Body tube of an electric rod cylinder, 400 a year. Positions are from its axis.
- 196.4 mm long, between two caps 63.5 mm square. Each cap has a 47.96 mm spigot, 4 mm long, and four M8 screws on a 46.5 mm square, reaching up to 21.2 mm in.
- A carriage, 45 mm across with flats at 20.3 mm, travels inside. Three rollers on it, at 0, 90 and 270 degrees, are 20.92 mm across and, with their axles, reach from 20.8 to 28.5 mm. They may have 0.1 mm of play, and press sideways with up to 225 N each.
- At 180 degrees: two magnetic switches, each needing a 5.4 mm mouth and a 7 mm undercut, 5 mm deep overall; and, at mid-length, a grease plug M16 x 1.5, 4.5 mm long, with a 20 mm head.
- 3,300 N lengthwise, both ways.

A constant section with grooves, tracks and four screw holes is work for an extrusion die, and 6063-T6 extrudes well. The 6.8 mm screw holes come with the section and only need tapping, 24 mm deep from each end.

Extrusion cannot hold 0.1 mm of roller play, so the three tracks are broached to 21 mm, which leaves 0.08 mm. Their floors lie at 29 mm, 0.5 mm beyond the axles, under 2 mm of wall. The ends are bored to 48 mm, true to the tracks, so that the caps centre on the same line as the rollers.

On the switch side the 47 mm bore has a flat at 21.3 mm. It leaves 4.7 mm of wall for the plug's thread, three turns; the plain bore would leave 2.5 mm. The plug's 21 mm seat interrupts both grooves at mid-length. Channels behind the screw lobes keep the wall even. Lengthwise stress is about 3 MPa on some 1,100 mm².

The model, in FreeCAD:

```python
"""Profile."""

import math
import FreeCAD as App
import Part
from FreeCAD import Vector

STROKE = 100
PROFILE_L = 96.4 + STROKE
BOLT_SQUARE = 46.5
BOLT_D = 8
BOLT_CORE = 6.8
SMALL_EDGE = 0.3
REGISTER_D = 48
REGISTER_DEPTH = 4.5
PROFILE_W, PAD_W, PAD_R, VALLEY_AT, VALLEY_R = 62, 26, 1.5, 24.5, 1
SENSOR_AT, SENSOR_MOUTH, SENSOR_R = 5, 5.4, 0.5
SENSOR_W, SENSOR_LIP, SENSOR_DEPTH = 7, 1.6, 5  # the undercut that holds a switch
BORE_D, TRACK_W, TRACK_FLOOR, TRACK_R = 47, 21, 29, 0.8  # the tracks are sized by a broach, and the registers are bored true to them
BORE_FLAT = 21.3  # thickens the grooved wall for the grease plug's thread
RELIEF_TO, RELIEF_W, RELIEF_R = 26.5, 10, 2  # channels that keep the wall even
PORT_TAPPED = 24
GREASE_SEAT_D = 21
GREASE_SEAT_AT = 26
GREASE_D = 16
WHEEL_ANGLES = (90, 0, 270)
BOLTS = [(i * BOLT_SQUARE / 2, j * BOLT_SQUARE / 2) for i, j in ((1, 1), (-1, 1), (-1, -1), (1, -1))]
Z = Vector(0, 0, 1)


def rounded_bar(start, end, width, radius, y=0):
    """A bar of the profile's length, from start to end along x, with rounded long edges."""
    bar = Part.makeBox(end - start, width, PROFILE_L, Vector(start, y - width / 2, 0))
    return bar.makeFillet(radius, [e for e in bar.Edges if e.BoundBox.ZLength > PROFILE_L / 2])


def tracks(stock=0):
    """The three wheel tracks, with that much left on flanks and floors."""
    track = rounded_bar(-TRACK_W / 2, TRACK_FLOOR - stock, TRACK_W - 2 * stock, TRACK_R)
    return [track.rotated(Vector(), Z, angle) for angle in WHEEL_ANGLES]


def outline():
    """The outer contour: pads, valleys and screw lobes, a quarter at a time."""
    half, pad, lobe = PROFILE_W / 2, PAD_W / 2, BOLT_SQUARE / 2
    lobe_r = half - lobe
    valley = VALLEY_AT + VALLEY_R
    reach = valley - lobe
    drop = math.sqrt((lobe_r + VALLEY_R) ** 2 - reach ** 2)
    lean = math.degrees(math.atan2(drop, reach))
    flank = [
        Part.makeCircle(PAD_R, Vector(half - PAD_R, pad - PAD_R, 0), Z, 0, 90),
        Part.makeLine(Vector(half - PAD_R, pad, 0), Vector(valley, pad, 0)),
        Part.makeCircle(VALLEY_R, Vector(valley, pad + VALLEY_R, 0), Z, 180, 270),
        Part.makeLine(Vector(VALLEY_AT, pad + VALLEY_R, 0), Vector(VALLEY_AT, lobe - drop, 0)),
        Part.makeCircle(VALLEY_R, Vector(valley, lobe - drop, 0), Z, 180 - lean, 180),
    ]
    quarter = [Part.makeLine(Vector(half, PAD_R - pad, 0), Vector(half, pad - PAD_R, 0))]
    quarter += flank
    quarter.append(Part.makeCircle(lobe_r, Vector(lobe, lobe, 0), Z, -lean, 90 + lean))
    quarter += [e.mirror(Vector(), Vector(1, -1, 0)) for e in reversed(flank)]
    return Part.Wire([e.rotated(Vector(), Z, angle) for angle in (0, 90, 180, 270) for e in quarter])


def profile_section(stock=0):
    """Four screw lobes and four pads; three pads cover the wheel tracks, the fourth has the two sensor grooves."""
    half = PROFILE_W / 2
    body = Part.Face(outline()).extrude(Vector(0, 0, PROFILE_L))
    for y in (-SENSOR_AT, SENSOR_AT):
        body = body.cut(Part.makeBox(2 * SENSOR_DEPTH - 2, SENSOR_MOUTH, PROFILE_L,
                                     Vector(-half - SENSOR_DEPTH + 1, y - SENSOR_MOUTH / 2, 0)))
        body = body.cut(rounded_bar(-half + SENSOR_LIP, -half + SENSOR_DEPTH, SENSOR_W, SENSOR_R, y))
    body = body.removeSplitter()
    mouths = [e for e in body.Edges
              if e.BoundBox.ZLength > PROFILE_L / 2
              and abs(e.CenterOfMass.x + half) < 0.01
              and abs(e.CenterOfMass.y) < SENSOR_AT + SENSOR_W / 2]
    body = body.makeFillet(SENSOR_R, mouths)

    bore = Part.makeCylinder(BORE_D / 2, PROFILE_L)
    bore = bore.cut(Part.makeBox(VALLEY_AT - BORE_FLAT, PAD_W, PROFILE_L, Vector(-VALLEY_AT, -PAD_W / 2, 0)))
    body = body.cut(bore)
    for track in tracks(stock):
        body = body.cut(track)
    relief = rounded_bar(0, RELIEF_TO, RELIEF_W, RELIEF_R)
    for angle in (45, 135, 225, 315):
        body = body.cut(relief.rotated(Vector(), Z, angle))
    for x, y in BOLTS:
        body = body.cut(Part.makeCylinder(BOLT_CORE / 2, PROFILE_L, Vector(x, y, 0)))
    return body.removeSplitter()


part = profile_section()
for end, inward in ((PROFILE_L, Vector(0, 0, -1)), (0, Vector(0, 0, 1))):
    centre = Vector(0, 0, end)
    part = part.cut(Part.makeCylinder(REGISTER_D / 2, REGISTER_DEPTH, centre, inward))
    part = part.cut(Part.makeCone(REGISTER_D / 2 + SMALL_EDGE, REGISTER_D / 2, SMALL_EDGE, centre, inward))
    for x, y in BOLTS:
        part = part.cut(Part.makeCylinder(BOLT_D / 2, PORT_TAPPED, Vector(x, y, end), inward))

seat = Vector(-GREASE_SEAT_AT, 0, PROFILE_L / 2)
part = part.cut(Part.makeCylinder(GREASE_SEAT_D / 2, PROFILE_W / 2, seat, Vector(-1, 0, 0)))
part = part.cut(Part.makeCylinder(GREASE_D / 2, GREASE_SEAT_AT / 2, seat, Vector(1, 0, 0)))

result = part.removeSplitter()
Part.show(result)
```
